The wheel's rim is open on the outside and fills with mud. Close it with a cover that goes on by hand and can be prised off to reach the wheel's screws.

Datum is the plane of the rim's outer lip, with plus pointing outward. The lip's face runs from radius 55 to 63. From radius 65 outward the tyre stands beyond it. The axle's end, 12 across, stands at +0.5. The fender's edge is at +9, and nothing may pass it.

The rim's web has its outer face at -22. Four slots in it, evenly spaced and 15° long, run from radius 45.5 to 49.75. Behind a ledge 1.5 thick they widen to radius 51 as far as -26.5, then narrow to 49.75 again, and there is free depth to -28.

It sees stones, wet grass and 150 rpm. Make 240 a year.

A shallow disc with four hooks on its back answers this. Undercut hooks and a domed face suit powder printing in PA12, which is tough enough to flex; it is painted afterwards.

The disc has a radius of 64, so it covers the lip and stays inside the tyre. Its back is hollowed by 2 mm, which leaves 1.5 mm over the axle's end. The face is domed to 5.5 mm, and a raised oval badge reaches 8 mm, 1 mm inside the fender's edge. A thin arc is engraved for looks.

Each hook is 2.6 mm thick and 14° long, and has a 0.9 mm barb that catches behind the ledge. To pass it, the hook bends in by 0.75 mm over 25.5 mm of free length. The strain is 1.5 × 2.6 × 0.75 / 25.5² = 0.45%, which nylon bears many times. The barb's catching side slopes, so a firm pull releases it. As the slots are alike, the cover fits in any of four positions.

CAD program (build123d, mm):

```python
"""Hub cover. Its back lies on the rim's lip at z = 0."""

from build123d import *

RIM_SEAT_R = 58
RIM_SEAT_W = 22
RIM_LIP_T = 3
RIM_WALL = 3
CLIPS, CLIP_R, CLIP_T, CLIP_ARC, CLIP_BARB, CLIP_LEDGE = 4, 47, 2.6, 14, 0.9, 1.5  # the hub cover's clips catch behind a ledge in each slot of the outer rim half
COVER_R, COVER_EDGE, COVER_CROWN, COVER_ARC_R = 64, 3.5, 5.5, 43
BADGE_L, BADGE_W, BADGE_AT, BADGE_H = 61, 17, -21, 8


def polygon(corners, plane=Plane.XY):
    """A sketch through corners (u, v); a third number rounds that corner."""
    with BuildSketch(plane) as shape:
        with BuildLine():
            Polyline(*[c[:2] for c in corners], close=True)
        make_face()
        for u, v, r in (c for c in corners if len(c) > 2):
            fillet(shape.vertices().sort_by_distance((u, v, 0))[0], r)
    return shape.sketch


def oval(length, width, plane=Plane.XY, at=(0, 0), turn=0):
    with BuildSketch(plane) as shape:
        with Locations(at):
            SlotOverall(length, width, rotation=turn)
    return shape.sketch


def level(z):
    return Plane.XY.offset(z)


r, catch = CLIP_R + CLIP_T, -(RIM_SEAT_W + RIM_LIP_T - RIM_WALL + CLIP_LEDGE + 0.1)
with BuildPart() as clip:  # its barb's back slopes, so that the cover can be prised off
    revolve(polygon([(CLIP_R, 2), (CLIP_R, catch - 4), (r - 0.6, catch - 4), (r + CLIP_BARB, catch - 1), (r + CLIP_BARB, catch - 0.4), (r, catch + 0.1), (r, 2)], Plane.XZ), Axis.Z, CLIP_ARC)
with BuildPart() as cover:
    with BuildSketch(Plane.XZ):
        with BuildLine():
            Polyline((0, COVER_CROWN), (0, 2), (RIM_SEAT_R - 1, 2), (RIM_SEAT_R - 1, 0), (COVER_R, 0), (COVER_R, COVER_EDGE - 1), (COVER_R - 1, COVER_EDGE))
            TangentArc((0, COVER_CROWN), (COVER_R - 1, COVER_EDGE), tangent=(1, 0))
        make_face()
    revolve(axis=Axis.Z)
    loft([oval(BADGE_L + 10, BADGE_W + 10, level(COVER_EDGE), (0, BADGE_AT), 90), oval(BADGE_L, BADGE_W, level(BADGE_H), (0, BADGE_AT), 90)])
    with BuildSketch(level(COVER_EDGE + 0.2)):
        SlotArc(CenterArc((0, 0), COVER_ARC_R, 0, 180), 1.2)
    extrude(amount=COVER_CROWN, mode=Mode.SUBTRACT)
    with PolarLocations(0, CLIPS, -CLIP_ARC / 2):
        add(clip.part)

result = cover.part
```
